If the control fails, something solid has to stop a painting robot from turning too far and tearing its cables. This is that something, and it should be the cheap piece that suffers.

It stands upright in the iron base, in a blind 25 H7 bore at least 40 deep; call the top of that boss zero. A lug under the turning part comes round and hits it between 6 mm and its top. The turning part's underside is at 34. A polyurethane tube, 35 outside, 23.3 inside and 30 long, goes over the pin and softens slow contact. At full speed with the arm stretched out, about 290 J arrive, at 78 mm from the turning axis. After such a hit the pin may be scrap, but the base may not. 300 a year.

The buffer copes with slow contact, so the pin is designed for the full-speed hit. It should bend and absorb the energy, not snap. I turn it from S355 and leave it soft; a hardened pin could break and let the arm go on.

The part above the boss is 24 mm thick and 31 long. That stretches the 23.3 mm buffer slightly, so it stays put, and leaves 3 mm under the turning part. At first the lug pushes at about 18.5 mm above the boss. A 24 mm round section yields fully at 24³ / 6 × 345 = 0.79 kN m, which is 43 kN at that height. To absorb 290 J it has to give by about 290 / 43 = 6.7 mm, or less as the steel hardens.

But the push does not stay there. As the pin leans away, the lug bears on it with its lower edge, 6 mm above the boss. Bending it there would take 0.79 / 0.006 = 132 kN, so the neck yields in shear first, at 452 mm² × 199 MPa = 90 kN, and the base gets twice the load. Before the parts are made, the lug must be shortened by 10 mm, to end 16 mm above the boss. Then the pin bends at about 0.79 / 0.016 = 49 kN, or more as the steel hardens, and gives by about 290 / 49 = 5.9 mm at the lug's edge.

Below, a 40 mm long seat goes into the bore. At 25.02 it would be no sure press fit, as a 25 H7 bore may measure 25.021. So it is 25 r6, ground to between 25.028 and 25.041, which grips in any such bore. It is thicker than the neck, so the bend happens above the boss, and the pin can be replaced. The bore is blind, so a fully round seat would shut air in under it. A flat 0.4 mm deep along the whole seat lets the air out. The step to the neck is 0.5 mm, so the flat leaves the neck whole. Press the pin in with the flat turned toward the turning axis, where the lug doesn't press. Nor can a bent pin be driven out from below: saw it off at the boss, drill and tap the soft stub M12, and draw it out.

The model, in CadQuery:

```python
"""Stop pin."""

import cadquery as cq

LEAD_IN = 0.5
STOP_BUFFER = (35, 24, 30)
STOP_SEAT = 25.035  # 25 r6, drawn in the middle of its band
AIR_FLAT = 0.4  # depth of the flat along the seat, less than the step to the neck
SEAT_LENGTH = 40
STEP_LEAD_IN = 0.1  # small enough for the step to the neck

seat = (
    cq.Workplane("XY", origin=(0, 0, -SEAT_LENGTH))
    .circle(STOP_SEAT / 2)
    .extrude(SEAT_LENGTH)
    .faces("<Z").chamfer(LEAD_IN)
    .faces(">Z").chamfer(STEP_LEAD_IN)
)
neck = (
    cq.Workplane("XY")
    .circle(STOP_BUFFER[1] / 2)
    .extrude(STOP_BUFFER[2] + 1)
    .faces(">Z").chamfer(LEAD_IN)
)

# lets air out of the blind bore; -x looks to the turning axis
air_flat = (
    cq.Workplane("XY", origin=(AIR_FLAT - STOP_SEAT / 2, 0, -SEAT_LENGTH))
    .box(STOP_SEAT / 2, 2 * STOP_SEAT, SEAT_LENGTH, centered=(False, True, False))
    .translate((-STOP_SEAT / 2, 0, 0))
)

result = seat.cut(air_flat).union(neck)
```
